A union nut for the hose swivel of a pool cleaner. It keeps a turning spigot on a fixed neck and must leave it free. Zero is the neck's top, plus is toward the hose.

The ASA neck is 44 mm across, with a round-crested two-start thread 46 mm over its crests, 3 mm pitch and 6 mm lead, from −14.5 to about −2.5 mm. At −17 mm is a bead, coned 6°, for the nut to seat on. Two ramped teeth stand opposite each other at the neck's foot, reaching radius 23.7 mm and up to −14.8 mm. The spigot's shoulder is 43.8 mm across with its top at +4.5 mm; above it runs a 39.2 mm journal. An adapter begins at +10 mm.

A pull of 100 N on the hose bears on the nut. It must not work loose as the hose twists, yet the owner undoes it by hand, at about 1 N·m. Sun and chlorine. 30,000 a year.

What decides the material is the thread. In PP, the nut can be pushed straight off a threaded core by a stripper ring, with no unscrewing gear. The inner crests are at 44.6 mm and the core at 46.7 mm, so the nut stretches 4.7%, which warm PP recovers from. It has to be a UV-stabilised grade, since plain PP turns brittle in the sun.

Each start has three half-turns of rib and overlaps the neck's thread by 0.7 mm. At 100 N that is about 300 mm² of thread, or 0.3 MPa.

The lip is 3 mm thick and starts at +5 mm, half a millimetre above the spigot's shoulder. Its 39.8 mm bore gives the journal 0.3 mm all round, so the spigot stays free when the nut is tight on the bead.

Notches in the mouth click over the neck's teeth. I expect them to free at about 1 N·m, still to be tested. The wall is about 3.6 mm at the grip ribs, 2.6 mm between them and 2.2 mm where a notch lies behind.

There are 24 notches, evenly spaced, because not every nut stops at the same angle. On the bead its thread has 0.03 mm of play, less than two mouldings hold, and each 0.1 mm beyond that stops the nut 6° short. That is 2.5 mm round the bore, and the notches are 2.6 mm wide, so a single pair would miss the teeth. With 24, the teeth find one within 15° of tight; the nut then sits at most 0.25 mm high.

The outside has 32 lengthwise grip ribs, 1 mm high, and is 54 mm across them. 1 N·m is 37 N at the rim, for which a wet hand on a smooth nut, at a friction of 0.2, must squeeze with about 185 N in all. That is too much for many owners on a band 25 mm high. The ribs' flanks stand at 30° or more over most of their height, and at 30° they hold like a friction of 0.88. With half the squeeze on flanks and half on crests the mean is 0.54, and about 70 N is enough. The ribbed wall bends about like a smooth one of 3 mm, so the ribs don't make the click harder.

CAD program (build123d, mm):

```python
"""Swivel nut. Screws down onto the neck's bead and leaves the spigot's shoulder free to turn. Its thread is stripped from the core like a bottle cap's.
Z runs toward the hose; the neck's top, which is the brief's zero, lies at z = 503."""

from math import copysign, radians, tan
from build123d import *

BEAD_Z = (483, 486)
BEAD_CONE = 6
NECK_R = 22
THREAD_R, THREAD_PITCH, THREAD_STARTS, THREAD_FROM, THREAD_RIBS = 23, 3, 2, 488.5, 4  # two starts, as on the neck
THREAD_CREST, THREAD_FLANK, NUT_CREST_R = 0.7, 30, 22.3
PIP_R, PIP_TOP, PIP_FLANK = 23.7, 488.2, 30  # detent that keeps the nut tight and frees at about 1 N m
PIP_NOTCHES = 24  # an even number, for two opposite teeth; they find a notch within 15 degrees of tight
NUT_R, NUT_TOP, NUT_LIP = 26.8, 511, 3  # over the grip ribs
GRIP_RIBS, GRIP_RIB_H, FLUTE_R = 32, 1, (2, 2.4)  # the flutes between the ribs widen toward the hose, for draft
SWIVEL_PLAY = 0.3
HOSE_D = 38  # push fit for 38 mm (1 1/2 in) pool hose
BARB_R = (HOSE_D + 1) / 2
SPIGOT_JOURNAL_R = BARB_R + 0.1


def slope(angle):
    return tan(radians(angle))


def on_bead(r):
    """Height of the bead's coned top, on which the nut seats."""
    return BEAD_Z[1] - (r - THREAD_R) * slope(BEAD_CONE)


def thread_rib(crest_r, root_r, z):
    """Half a turn of round-crested thread on the +X side, rising by one pitch from that height"""
    crest, neck = THREAD_CREST / 2, crest_r + copysign(0.2, root_r - crest_r)
    low, root = [crest + abs(crest_r - r) * slope(THREAD_FLANK) for r in (neck, root_r)]
    with BuildPart() as rib:
        with BuildLine() as path:
            Helix(THREAD_STARTS * THREAD_PITCH, THREAD_PITCH, crest_r, center=(0, 0, z))
        with BuildSketch(Plane.XZ):
            with BuildLine():
                ThreePointArc((neck, z - low), (crest_r, z), (neck, z + low))
                Polyline((neck, z + low), (root_r, z + root), (root_r, z - root), (neck, z - low))
            make_face()
        sweep(path=path.wire(), is_frenet=True)
    return rib.part.rotate(Axis.Z, -90)


def pip(play=0.0):
    """The ramped tooth at the neck's foot that clicks into the nut's mouth. With play, the notch that takes it"""
    root, tip = NECK_R - 0.9, PIP_R + play
    foot = 0.5 + (tip - root) / slope(PIP_FLANK) + play
    with BuildPart() as tooth:
        with BuildSketch(Plane.XY.offset(PIP_TOP + play)):
            Polygon((root, -foot), (tip, -0.5), (tip, 0.5), (root, foot), align=None)
        extrude(amount=BEAD_Z[1] - PIP_TOP - 0.5)
    return tooth.part


lip, bore, wide = NUT_TOP - NUT_LIP, SPIGOT_JOURNAL_R + SWIVEL_PLAY, THREAD_R + 0.35
under = THREAD_CREST + (THREAD_R - NUT_CREST_R) * slope(THREAD_FLANK) + 0.03
with BuildPart() as nut:
    with BuildSketch(Plane.XZ):
        Polygon((wide + 0.5, on_bead(wide + 0.5)), (NUT_R + 0.2, on_bead(NUT_R + 0.2)), (NUT_R - 0.2, NUT_TOP - 0.6), (NUT_R - 0.8, NUT_TOP),
                (bore, NUT_TOP), (bore, lip + 0.4), (bore + 0.4, lip), (wide - 0.35, lip), (wide, BEAD_Z[1] + 0.5), align=None)
    revolve()
    ribs = [thread_rib(NUT_CREST_R, wide + 0.2, THREAD_FROM - under + k * THREAD_PITCH) for k in range(1, THREAD_RIBS)]
    with PolarLocations(0, THREAD_STARTS):
        add(ribs)
    for k in range(PIP_NOTCHES):
        add(Rot(0, 0, k * 360 / PIP_NOTCHES) * pip(0.1), mode=Mode.SUBTRACT)
    # flutes all round leave the grip ribs standing
    flute_at, low = NUT_R + 0.2 - GRIP_RIB_H + FLUTE_R[0], BEAD_Z[1] - 1
    with Locations(*[Rot(0, 0, k * 360 / GRIP_RIBS) * Pos(flute_at, 0, low) for k in range(GRIP_RIBS)]):
        Cone(FLUTE_R[0], FLUTE_R[1], NUT_TOP + 1 - low, align=(Align.CENTER, Align.CENTER, Align.MIN), mode=Mode.SUBTRACT)

result = nut.part
```
